This is the front cover of a floor robot, 120 a year, splashed with mild acid. Measure from the floor under the middle of its rear edge. There it meets side panels 252 mm to each side, and its top lies flush with a floor at 240 mm. A half-round bumper rail, inner radius 253.5 mm about a point 11 mm behind the datum, lies just outside it at 56 to 76 mm high; with its soft ends it spans 68 degrees to each side, and it moves back 20 mm. From a hit at a corner it rocks, and its soft ends may then bend aside on the cover. Sensors and pivots that move with the rail reach a radius of 244 mm, up to 148 mm high. A scanner neck of 56 mm rises through the top 82 mm ahead. Two M4 posts end at 237 mm, 120 mm ahead and 22 mm to each side, and glued blocks hold the rear edges. Cooling air must pass. The bumper takes the knocks.

A half-metre cover at 120 a year doesn't pay for an injection mould, so I vacuum form it in 3 mm ABS over a raised tool, then trim and drill it. Drawn down the tool, the walls thin to about half of that or less, though the model shows 3 mm throughout; the inside lies on the tool and keeps its size. ABS stands the splashes.

The plan is a half round of 253 mm radius about the bumper's own centre, so the gap to the rail is even. The walls lean in 1.1 degrees to leave the tool, and the inside still clears the moving sensors and pivots by 4 mm. Above, a 45 degree brow cuts back to the flat top, with a 14 mm radius between them so that the sheet isn't drawn over a sharp edge.

The lower edge is cut away up to 82 mm over 72 degrees to each side. The rail can then slide in underneath with 6 mm to spare.

The scanner hole is 68 mm, 6 mm clear all round. Two 4.5 mm holes meet the posts, where the 3 mm skin brings the top to 240 mm. Twenty 10 mm holes in two rows let air in.

The model, in CadQuery:

```python
"""Nose. Its front faces -y and the floor is z = 0; the brief's datum lies at x = 0, y = -386."""

import math
import cadquery as cq

SIDES = (-1, 1)
CLEAR = {3: 3.4, 4: 4.5, 5: 5.5, 6: 6.6, 8: 9}  # ISO 273, medium
DISC_Y = -293  # axis of the polishing disc, and of the brow's cone
SKIRT_Z = 60
SLOT_Z = 240
NOSE_Y, NOSE_R, NOSE_BACK, NOSE_CROWN = -375, 253, -386, 266
RELIEF_Z, RELIEF_ANGLE = 82, 72
VENT_PITCH, VENT_D = 31.5, 10
NOSE_VENTS = [(VENT_PITCH * i, z) for z, n in ((146.5, 4), (115, 5)) for i in range(-n, n + 1)]
WALL = 3
DRAFT = 1.1  # the walls lean in so that they leave the forming tool
SCANNER_Y = -468
SCANNER_HOLE = 68
NOSE_POSTS = [(s * 22, -506) for s in SIDES]


def nose_plan(radius, centre, back, z):
    """A half round toward the front, with straight sides as far as back."""
    return (
        cq.Workplane("XY", origin=(0, 0, z))
        .moveTo(radius, centre)
        .lineTo(radius, back)
        .lineTo(-radius, back)
        .lineTo(-radius, centre)
        .threePointArc((0, centre - radius), (radius, centre))
        .close()
    )


TOOL_RUN = 40


def nose_body(inset):
    """The nose as a solid: a half round whose brow is a cone about the disc's axis."""
    low, crown = SKIRT_Z - 15, NOSE_CROWN - 0.41 * inset
    brow = (
        cq.Workplane("YZ", origin=(0, DISC_Y, 0))
        .polyline([(0, -inset), (crown + SLOT_Z, -inset), (crown, SLOT_Z - inset), (0, SLOT_Z - inset)])
        .close()
        .revolve(360, (0, 0), (0, 1))
        .edges(">Z")
        .fillet(14 - inset)
    )
    body = (
        nose_plan(NOSE_R + 0.3 - inset, NOSE_Y, NOSE_Y + TOOL_RUN, low)
        .extrude(SLOT_Z - inset - low, taper=DRAFT)
        .intersect(brow)
    )
    walls = body.faces().filter(lambda f: abs(f.normalAt().z) < 0.1 and f.normalAt().y < 0.5)
    return walls.edges().filter(lambda e: e.BoundingBox().zmin > low + 1).fillet(6 - inset)


def make_nose():
    room = cq.Workplane("XY", origin=(-300, -700, SKIRT_Z)).box(
        600, NOSE_BACK + 700, 300 - SKIRT_Z, centered=False
    )
    angle = math.radians(RELIEF_ANGLE)
    tip_x, tip_y = 2 * NOSE_R * math.sin(angle), -2 * NOSE_R * math.cos(angle)
    relief = (
        cq.Workplane("XY", origin=(0, NOSE_Y, SKIRT_Z))
        .polyline([(0, 0), (-tip_x, tip_y), (0, -3 * NOSE_R), (tip_x, tip_y)])
        .close()
        .extrude(RELIEF_Z - SKIRT_Z)
    )
    vents = cq.Workplane("XZ", origin=(0, -700, 0)).pushPoints(NOSE_VENTS).circle(VENT_D / 2).extrude(-200)
    top = cq.Plane(origin=(0, 0, SLOT_Z))
    scanner = cq.Workplane(top).center(0, SCANNER_Y).circle(SCANNER_HOLE / 2).extrude(-5)
    posts = cq.Workplane(top).pushPoints(NOSE_POSTS).circle(CLEAR[4] / 2).extrude(-5)
    return (
        nose_body(0)
        .cut(nose_body(WALL))
        .intersect(room)
        .cut(relief)
        .cut(vents)
        .cut(scanner)
        .cut(posts)
    )


result = make_nose()
```
